We need the piece that keeps the on-off switch of a toy robot in its cradle. The switch is a slide type, 12.7 × 6.9 mm and 8 mm deep, with its lever facing out through the toy's back. Its inner face lies level with the ends of two 5 mm bosses, 10.5 mm either side of its centre, which have 1.9 mm pilots for 2.3 mm tapping screws. Three solder pins stand on that inner face in a row along the switch, 4.7 mm apart. Each is 1.2 × 0.4 mm and 3.2 mm long, and two of them carry wires. A thumb on the lever can push the switch inward with 20 N. It is used indoors. We build 200,000 toys a year, with one of these in each.

The switch's face and the bosses are level, so a flat plate does the job. I mould it in ABS, 1.5 mm thick, as a slot shape 28.4 mm long and 7.4 mm wide, with two 2.6 mm holes for the screws.

The pins have to come through. One window of 11.8 × 2.4 mm clears all three and leaves room for solder. It still leaves 2.25 mm of the switch's face covered along each long side.

The window is the weak place. The stiff switch body bears near its ends, 6.35 mm from the centre, so 20 N makes 10 × (10.5 − 6.35) = 42 N mm there. Two strips of 2.5 × 1.5 mm carry it at 22 MPa, about half of what ABS stands. The plate is the same both ways round, so it can't be fitted wrongly.

CAD program (build123d, mm):

```python
"""Switch strap."""

from functools import cache
from build123d import *

PLATE = 1.5  # the strap's thickness
CLEAR_D = 2.6
STRAP_SCREW_X = 10.5
SWITCH_W = 6.9
SWITCH_PITCH = 4.7


@cache
def make_switch_strap():
    """Holds the switch in its cradle."""
    with BuildPart() as strap:
        with BuildSketch():
            SlotCenterToCenter(2 * STRAP_SCREW_X, SWITCH_W + 0.5)
            Rectangle(2 * SWITCH_PITCH + 2.4, 2.4, mode=Mode.SUBTRACT)
            with GridLocations(2 * STRAP_SCREW_X, 0, 2, 1):
                Circle(CLEAR_D / 2, mode=Mode.SUBTRACT)
        extrude(amount=PLATE)
    return strap.part


result = make_switch_strap()
```
